In a clean room, grease mist that leaks past the two rod seals of a pneumatic cylinder must be caught at the front and drawn off through an M5 vacuum fitting on one narrow side; this cover does that, and 1,000 are needed a year. It closes a 96 x 40 mm body face, the datum, which has 35 mm bore mouths at 21 mm either side of centre with circlips 2.4 mm inside, and four M4 threads on 84 x 28 mm; 16 mm rods pass through, each with a pressed-in 16 x 22 x 3 mm wiper. At its centre it holds an M6 stop bolt that takes 3 kN toward the body, whose tip stands 0.5 to 5.5 mm ahead of the datum as it is adjusted, and whose lock nut is turned with a 10 mm spanner.

One cover serves both rods, so a single suction port can serve both wipers. It is milled from thicker 6061-T6 flat bar to 10 mm, and anodised.

Two spigots, 34.9 mm across and 2 mm long, centre it in the bore mouths and stop short of the circlips. Each has a 22 mm bore that takes the wiper against a 1.5 mm front wall. The space behind the wiper is the suction chamber.

A slot 4 mm wide and 2 mm deep in the back face joins the chambers. The M5 port continues as a 3 mm hole into the nearer one.

The stop bolt's thread runs through a boss 2 mm high. With the bolt 5 mm out, 6.5 mm of thread still holds it, just over one diameter. The boss is 9.5 mm across, so a 10 mm spanner passes over it to the nut.

The model, in build123d:

```python
"""Dust cover. x runs toward the body from the cover's front face, on which the boss stands; the body face, the datum, is at x = 10."""

import math
from build123d import *

bore_pitch = 42
body_w = 96
body_h = 40
cover_t = 10
bore_ys = (-bore_pitch / 2, bore_pitch / 2)
edge, lead_in = 0.3, 0.5  # broken edges; chamfers that guide a part in
drill_point = 118
corner_r = 0.6
mouth_d = 35
cover_screw_grid = (84, 28)
spigot_d, spigot_l = mouth_d - 0.1, 2
wiper_d = 22
wiper_wall = 1.5
rod_hole_d = 16.5
cover_screw_hole = 4.5
cover_screw_bore_d, cover_screw_bore_depth = 8, 4.5
suction_thread, suction_x, suction_tap_depth, suction_drill_depth = 5, 6, 6, 8  # M5 vacuum port
suction_d, suction_depth = 3, 18
stop_boss_d, stop_boss_l = 9.5, 2  # a 10 mm spanner passes over it; it leaves the stop bolt 6.5 of thread at its longest setting
link_w, link_span, link_z, link_depth = 4, 30, 7, 2  # joins the two suction chambers
stop_thread = 6
tap_drill = {2.5: 2.05, 4: 3.3, 5: 4.2, 6: 5, 8: 6.8}
UP = (Align.CENTER, Align.CENTER, Align.MIN)
DOWN = (Align.CENTER, Align.CENTER, Align.MAX)


def point_l(d):
    """Length of a drill's point."""
    return d / 2 / math.tan(math.radians(drill_point / 2))


def half_section(points):
    """A turned outline of (radius, z), ready to revolve about z."""
    with BuildSketch(Plane.XZ) as section:
        Polygon(*points, align=None)
    return section.sketch


def drilled(d, depth, thread=0, thread_depth=0):
    """What a drill, and a tap after it, take away below z = 0."""
    mouth = [(thread / 2, 0), (thread / 2, -thread_depth), (d / 2, -thread_depth)] if thread else [(d / 2, 0)]
    with BuildPart(mode=Mode.PRIVATE) as hole:
        revolve(half_section([(0, 0), *mouth, (d / 2, -depth), (0, -depth - point_l(d))]), Axis.Z)
    return hole.part


def facing(x, y, z, way):
    """A face at that point which looks that way."""
    return Plane((x, y, z), z_dir=way)


cover_screw_spots = [(y * cover_screw_grid[0] / 2, z * cover_screw_grid[1] / 2) for y, z in ((-1, -1), (1, -1), (1, 1), (-1, 1))]

with BuildPart() as cover:
    with BuildSketch(Plane.YZ):
        RectangleRounded(body_w, body_h, corner_r)
    extrude(amount=cover_t)
    chamfer(cover.faces().sort_by(Axis.X)[0].edges(), edge)
    with Locations(*[facing(cover_t, y, 0, (1, 0, 0)) for y in bore_ys]):
        Cylinder(spigot_d / 2, spigot_l, align=UP)
    with Locations(*[facing(cover_t + spigot_l, y, 0, (1, 0, 0)) for y in bore_ys]):
        CounterBoreHole(rod_hole_d / 2, wiper_d / 2, cover_t + spigot_l - wiper_wall)
    chamfer(cover.edges().group_by(Axis.X)[-1], lead_in)
    with BuildSketch(Plane.YZ.offset(cover_t - link_depth)):
        with Locations((0, link_z)):
            SlotCenterToCenter(link_span, link_w)
    extrude(amount=link_depth + spigot_l, mode=Mode.SUBTRACT)
    with Locations(*[facing(0, y, z, (-1, 0, 0)) for y, z in cover_screw_spots]):
        CounterBoreHole(cover_screw_hole / 2, cover_screw_bore_d / 2, cover_screw_bore_depth)
    with Locations(facing(0, 0, 0, (-1, 0, 0))):
        Cylinder(stop_boss_d / 2, stop_boss_l, align=UP)
        Hole(stop_thread / 2)
    with Locations(facing(suction_x, body_w / 2, 0, (0, 1, 0))):
        add(drilled(tap_drill[suction_thread], suction_drill_depth, suction_thread, suction_tap_depth), mode=Mode.SUBTRACT)
        Cylinder(suction_d / 2, suction_depth, align=DOWN, mode=Mode.SUBTRACT)

result = cover.part
```
